One is needed for each cart, 400 a year. It is the cross member that carries the two front castors between the side skirts.

- Datum: the castors' seat, facing down, and the line through their stems.
- Castors: M10 stems 105 mm either side of the middle, heads 36 mm across, trail 17 mm. Wheel tops are 20 mm below the seat.
- Load: up to 230 N on each castor, when a full box rests on the cart's front rim.
- Skirts: inner faces 346.2 mm apart. Each has two 4.5 mm holes, 21 mm below the seat, 7 and 47 mm behind the stems; screws come from outside.
- Two M5 screws with 9.5 mm heads must pass upward, 52 mm either side, 13 mm ahead of the stems.
- Room: 29 mm ahead of the stems, 68 mm behind. The chassis lies 34 mm above the seat, but leads cross 3.7 mm above it, and ahead of the stems sensors come down to 9 mm.
- Dry factory floor.

Bending decides the section. With a castor turned inward, its load acts 85 mm from the skirt: 230 x 85 = 19.6 N m. A flat 88 mm strip of 1.9 mm steel has about 47 mm³ of section modulus at the stem's hole, so it would see 420 MPa and yield. Folding both long edges down by 14 mm raises this to about 204 mm³, and the stress falls to 96 MPa. The ribs end 12 mm below the seat, clear of the wheels at 20.

The ends fold down too, 32 mm overall, to reach the skirts' screws. They have 5.4 mm holes for clinched M4 nuts, since the screws come from outside.

All this is one laser-cut blank of DC01 with four bends, zinc-plated. It is 345.8 mm long, 0.2 mm a side under the gap, to leave room for the coatings; the screws pull the skirts in. Two 11 mm holes let the M5 heads and their key through.

The model, in CadQuery:

```python
"""Castor bridge. Cross member between the side skirts; the front castors' heads seat on z = 0.

The cart's front is toward -y. y = 0 is the bridge's middle, 17 mm behind the line through the stems.
The constants count places forward from the cart's middle, and BRIDGE_SCREW_Z and CASTOR_H up from the floor."""

import cadquery as cq

T_CHASSIS = 1.9
CLEAR = {3: 3.4, 4: 4.5, 5: 5.5, 6: 6.6, 10: 10.5}  # clearance holes, by screw size
CLINCH = {4: (5.4, 7.9, 2), 5: (6.4, 8.7, 2)}  # self-clinching nuts: hole, body, height
WIDTH = 350
BRIDGE_SCREW_Y, BRIDGE_SCREW_Z = (102, 142), 49
BRIDGE_Y, BRIDGE_W, BRIDGE_END, BRIDGE_RIB, BRIDGE_ACCESS = 132, 88, 32, 14, 11
BRIDGE_L = WIDTH - 2 * (T_CHASSIS + 0.2)  # 0.2 a side for the coats; the skirts spring to its length
CASTOR_X, CASTOR_Y = 105, 149  # the castors' stems
CASTOR_H = 70
CASTOR_STEM = 10
END_SCREW_AT = (52, 162)
BOTH = (-1, 1)


def channel(length, width, height, t):
    """A web on z = 0 with a square bend and a flange down each side, running along x."""
    outer = (
        cq.Workplane("XY")
        .box(length, width, height, centered=(True, True, False))
        .edges("|X and >Z")
        .fillet(2 * t)
    )
    inner = (
        cq.Workplane("XY")
        .box(length, width - 2 * t, height - t, centered=(True, True, False))
        .edges("|X and >Z")
        .fillet(t)
    )
    return outer.cut(inner).translate((0, 0, t - height))


t = T_CHASSIS
ribs = channel(BRIDGE_L - 6 * t, BRIDGE_W, BRIDGE_RIB, t)
ends = channel(BRIDGE_W - 6 * t, BRIDGE_L, BRIDGE_END, t).rotate((0, 0, 0), (0, 0, 1), 90)
bridge = (
    cq.Workplane("XY")
    .box(BRIDGE_L - 4 * t, BRIDGE_W - 4 * t, t, centered=(True, True, False))
    .union(ribs)
    .union(ends)
)

stem_holes = (
    cq.Workplane("XY")
    .pushPoints([(s * CASTOR_X, BRIDGE_Y - CASTOR_Y) for s in BOTH])
    .circle(CLEAR[CASTOR_STEM] / 2)
    .extrude(t)
)
access_holes = (  # the two M5 screws go up through these
    cq.Workplane("XY")
    .pushPoints([(s * END_SCREW_AT[0], BRIDGE_Y - END_SCREW_AT[1]) for s in BOTH])
    .circle(BRIDGE_ACCESS / 2)
    .extrude(t)
)
clinch_holes = (
    cq.Workplane("YZ")
    .pushPoints([(BRIDGE_Y - y, BRIDGE_SCREW_Z - CASTOR_H) for y in BRIDGE_SCREW_Y])
    .circle(CLINCH[4][0] / 2)
    .extrude(BRIDGE_L, both=True)
)

result = bridge.cut(stem_holes).cut(access_holes).cut(clinch_holes)
```
